A printer's heated bed plate stands on a welded carrier. Three equal members run from front to back between its two cross members; design one. 450 are needed a year.

- Datum: the member's middle, at the level of the carrier's top.
- The steel cross members are 40 mm wide and 80 mm high, with their centres 535 mm in front and behind. All tops are flush, and a sheet pan lies on them.
- Three threaded steel bosses, 12 mm in diameter and 15 mm long, are welded in flush with the top, at -490, 0 and +490 mm. The plate's screws go into them.
- Worst load: 850 N down at the middle boss, from an 80 kg print and the plate's share.
- The printer lays 0.2 mm layers, so sag matters more than strength.
- On the left-hand member, a bracket for a cable chain is welded to the outer side.
- Air around it reaches 70 °C.

Stiffness for little weight, and easy welding to steel neighbours, point to rectangular steel tube. I use 40 x 80 x 2.5 mm, stood on edge, sawn square and drilled. It is powder coated with the finished carrier.

The length is the gap between the cross members: 2 x 535 - 40 = 1030 mm. At 80 mm high, the tube meets them over their full height and its top comes flush.

Taken as freely supported, it sags 850 x 1030³ / (48 x 210,000 x 458,000) = 0.2 mm under the worst load. The welded ends reduce this. Laid flat, the same tube would sag about three times as much.

Three 12 mm holes go through the top wall only, so each boss drops in and is welded round its rim. All welds on the top are ground flush, as the pan lies there. The middle hole lies where bending is greatest. Even with the boss left out of the sum, the tube's bending stress there is 850 x 1030 / 4 / 9700 = 23 MPa.

The boss also bends the top wall, which spans 35 mm between the sides. Taken as a long plate, freely supported at the sides, the wall is stressed to 3 x 850 / (2π x 2.5²) x (1.3 x ln(2 x 35 / (π x 6)) + 1) = 176 MPa. Even with the 23 MPa added, that stays below the 235 MPa at which S235 steel yields. The boss sinks by up to 0.185 x 850 x 35² / (210,000 x 2.5³) = 0.06 mm, on top of the tube's sag.

CAD program (FreeCAD, mm):

```python
"""Carrier tube. The origin is at the tube's mid-height, 40 mm below the carrier's top."""

import FreeCAD as App
import Part
from FreeCAD import Vector

BOSS_D = 12
TUBE = 40
TUBE_R = 4
PILLAR_Y = 490
CARRIER_Y = 535
CARRIER_H = 80
CARRIER_WALL = 2.5


def oblong(w, h, r, length):
    """A bar along Y, centred on the origin, with its long edges rounded."""
    bar = Part.makeBox(w, length, h, Vector(-w / 2, -length / 2, -h / 2))
    return bar.makeFillet(r, [e for e in bar.Edges if e.BoundBox.YLength > length / 2])


def tube(length, w, h, wall, r):
    outer = oblong(w, h, r, length)
    inner = oblong(w - 2 * wall, h - 2 * wall, r - wall, length)
    return outer.cut(inner)


carrier = tube(2 * CARRIER_Y - TUBE, TUBE, CARRIER_H, CARRIER_WALL, TUBE_R)

# Holes through the top wall only
holes = [Part.makeCylinder(BOSS_D / 2, CARRIER_H, Vector(0, k * PILLAR_Y, 0)) for k in (-1, 0, 1)]

result = carrier.cut(holes)
Part.show(result)
```
